A carrier's spring bumper hangs on swinging arms, and this is the hinge barrel at an arm's end. It turns on an upright 8 mm pin between two bracket ears 48.6 mm apart. Two bronze bushes go into it, one from each end: 12 mm outside, 10 mm deep in the seat, with a 2 mm flange. The arm is a steel plate 8 mm thick and 44 mm high that starts 10 mm from the pin's axis. The bracket's back lies 16 mm from that axis. The bumper's overhang loads the hinge with about 6 N m. We need 320 a year.

Between the ears, the barrel and two 2 mm flanges must fit with a little play. At 44 mm long they make 48 mm and leave 0.6. That is also the arm's height, so the weld can run the full length.

I saw it from 20 mm bright bar in S235, which welds well to the arm. The radius of 10 mm meets the plate's edge and clears the bracket's back by 6 mm. Round the 12 mm bore 4 mm of wall remain, enough to press the bushes in. The bore is drilled and reamed after welding, as the heat would pull a finished one out of round; a 0.5 mm chamfer at each mouth leads the bushes in. With their middles 34 mm apart, 6 N m puts about 180 N on each bush, under 2 MPa.

The model, in build123d:

```python
"""Arm knuckle."""

from build123d import *

LEAD_IN = 1
ARM_HEIGHT = 44
KNUCKLE_D = 20
KNUCKLE_LEAD = 0.5
ARM_BUSH = (8, 12, 12)
CUT = Mode.SUBTRACT


def revolved(profile):
    """The solid that a half section of (r, z) points sweeps about z."""
    with BuildPart() as solid:
        with BuildSketch(Plane.XZ):
            with BuildLine():
                Polyline(*profile, close=True)
            make_face()
        revolve(axis=Axis.Z)
    return solid.part


def bored(start, *steps, lead=LEAD_IN):
    """The room of a through bore, each step (diameter, end), with a lead-in at both mouths."""
    profile = [(0, start)]
    for d, end in steps:
        profile += [(d / 2, start), (d / 2, end)]
        start = end
    (r0, z0), (r1, z1) = profile[1], profile[-1]
    return revolved([profile[0], (r0 + lead, z0), (r0, z0 + lead), *profile[2:-1], (r1, z1 - lead), (r1 + lead, z1), (0, z1)])


with BuildPart() as knuckle:
    Cylinder(KNUCKLE_D / 2, ARM_HEIGHT)
    add(bored(-ARM_HEIGHT / 2, (ARM_BUSH[1], ARM_HEIGHT / 2), lead=KNUCKLE_LEAD), mode=CUT)

result = knuckle.part
```
